Behind the bristle roller of a robot vacuum cleaner, something soft has to stop grit from slipping away under the machine. It mounts on a plastic ramp that ends 5 mm above the floor, 169 mm long, from 79.7 mm right of the centre plane to 89.5 mm left of it; the ramp rises 13.7 mm along its slope, leaning forward 25° from upright, with the roller in front of it. The robot drives forward at 0.3 m/s over tiles and rugs, and the brush head rises when something lifts it. Fine dust should still get past the edge with the air drawn in from behind. Worn ones should be cheap to replace; production takes 50,000 a year.

A flat strip does the job, so I cut it from 1 mm EPDM sheet with a steel-rule die. There is no mould to pay for, and a spare costs little more than the sheet.

The strip is 161 mm long and 10.9 mm wide. Of that width, 6 mm is glued to the ramp and 4.9 mm hangs free. Down the 25° slope that reaches 4.9 × cos 25° = 4.4 mm, and with the sheet's own thickness the edge ends about 0.1 mm above a hard floor.

The ramp slopes down and back, so the lip trails. A rug or a crumb pushes it up and doesn't fold it under.

The lower edge has 22 notches, 1.2 mm deep and 2 mm wide at the root, spaced 7 mm apart. They let air in along the floor while the tongues between them hold back the grit.

CAD program (CadQuery, mm):

```python
"""Pickup lip. It trails behind the roller, so that the floor only presses it up."""

import math
import cadquery as cq

GLUE = 0.05
GUARD_Z = 5
LIP_XS, LIP_T, LIP_FOOT, LIP_LEAN, LIP_NOTCHES, LIP_NOTCH = (-76.5, 84.5), 1, 6, 25, 22, (2, 1.2)


def lip_corners():
    """The lip laid flat, from the foot of its ramp: its notched edge reaches the floor."""
    (x0, x1), (w, h), slope = LIP_XS, LIP_NOTCH, math.radians(LIP_LEAN)
    edge = round(((LIP_T + GLUE) * math.sin(slope) + 0.1 - GUARD_Z) / math.cos(slope), 1)
    middles = [x0 + (x1 - x0) * (k + 1) / (LIP_NOTCHES + 1) for k in range(LIP_NOTCHES)]
    notches = [corner for x in middles for corner in ((x - w / 2 - 0.4, edge), (x - w / 2, edge + h), (x + w / 2, edge + h), (x + w / 2 + 0.4, edge))]
    return [(x1, LIP_FOOT), (x0, LIP_FOOT), (x0, edge), *notches, (x1, edge)]


lip = (
    cq.Workplane("XY")
    .polyline(lip_corners())
    .close()
    .extrude(LIP_T)
    .edges("|Z and (<X or >X)")
    .edges("<Y")
    .fillet(2)
)

result = lip
```
